Each winding knob of a fly reel turns on one of these; there are two per reel, so 600 a year. The knob is wood, 29.2 mm long, with an 8 mm bore. At its outer end the bore opens to 10.5 mm, 2.75 mm deep. It should spin freely with about 0.5 mm of end play, and nothing should stand out of its end to catch line.

The pin stands square on the face of a crank arm of 1.9 mm sheet, over a 5.3 mm hole that is open from behind. A hand can push sideways on the knob with 100 N, about 14.7 mm from the arm. Wet wood swells, and salt water runs into the bore. Worn knobs get replaced, so the pin must come off with ordinary tools.

The pin is turned from 316 stainless, which needs no coating to wear through in a wet wooden bore. Its 7.5 mm shank leaves 0.5 mm in the bore, so the knob still turns when the wood swells.

A 10 mm head, 2.5 mm high, sits inside the knob's counterbore and keeps the knob on. From arm to head the shank is 26.95 mm, against 26.45 mm of wood, which gives the 0.5 mm of end play. The full length of 29.45 mm ends level with the knob when that sits midway in its play.

The foot is tapped M5, 8 mm deep, for a screw through the arm. There the shank is a tube of 7.5 over 5 mm, and 100 N × 14.7 mm bends it with only 44 MPa. A slot in the head, 1.6 mm wide, takes a screwdriver that holds the pin while the screw is turned. Shank and thread are cut first, then head and slot.

The part in FreeCAD (millimetres):

```python
"""Knob pin."""

import FreeCAD as App
import Part
from FreeCAD import Vector

PITCH = {2: 0.4, 2.5: 0.45, 4: 0.7, 5: 0.8, 7: 0.75, 9: 0.75}  # M7 and M9 are fine threads
EDGE = 0.4
KNOB_L = 29.2
KNOB_GAP = 0.25
PIN_D = 7.5
PIN_HEAD_D = 10
PIN_HEAD_H = 2.5
PIN_M = 5
PIN_TAP = 8
PIN_SLOT_W = 1.6
PIN_SLOT_DEPTH = 1.2
PIN_L = KNOB_GAP + KNOB_L


def core(m):
    """Tap drill of a thread."""
    return {7: 6.3, 9: 8.3}.get(m, round(m - PITCH[m], 2))


def drill_depth(m, tapped):
    return tapped + 2 * PITCH[m]


profile = Part.makePolygon([
    Vector(0, 0, 0),
    Vector(PIN_D / 2, 0, 0),
    Vector(PIN_D / 2, 0, PIN_L - PIN_HEAD_H),
    Vector(PIN_HEAD_D / 2, 0, PIN_L - PIN_HEAD_H),
    Vector(PIN_HEAD_D / 2, 0, PIN_L - EDGE),
    Vector(PIN_HEAD_D / 2 - EDGE, 0, PIN_L),
    Vector(0, 0, PIN_L),
    Vector(0, 0, 0),
])
pin = Part.Face(profile).revolve(Vector(0, 0, 0), Vector(0, 0, 1), 360)
pin = pin.cut(Part.makeCylinder(core(PIN_M) / 2, drill_depth(PIN_M, PIN_TAP)))
pin = pin.cut(Part.makeCylinder(PIN_M / 2, PIN_TAP))

slot = Part.makeBox(
    2 * PIN_HEAD_D, PIN_SLOT_W, 2 * PIN_SLOT_DEPTH,
    Vector(-PIN_HEAD_D, -PIN_SLOT_W / 2, PIN_L - PIN_SLOT_DEPTH),
)

result = pin.cut(slot)
Part.show(result)
```
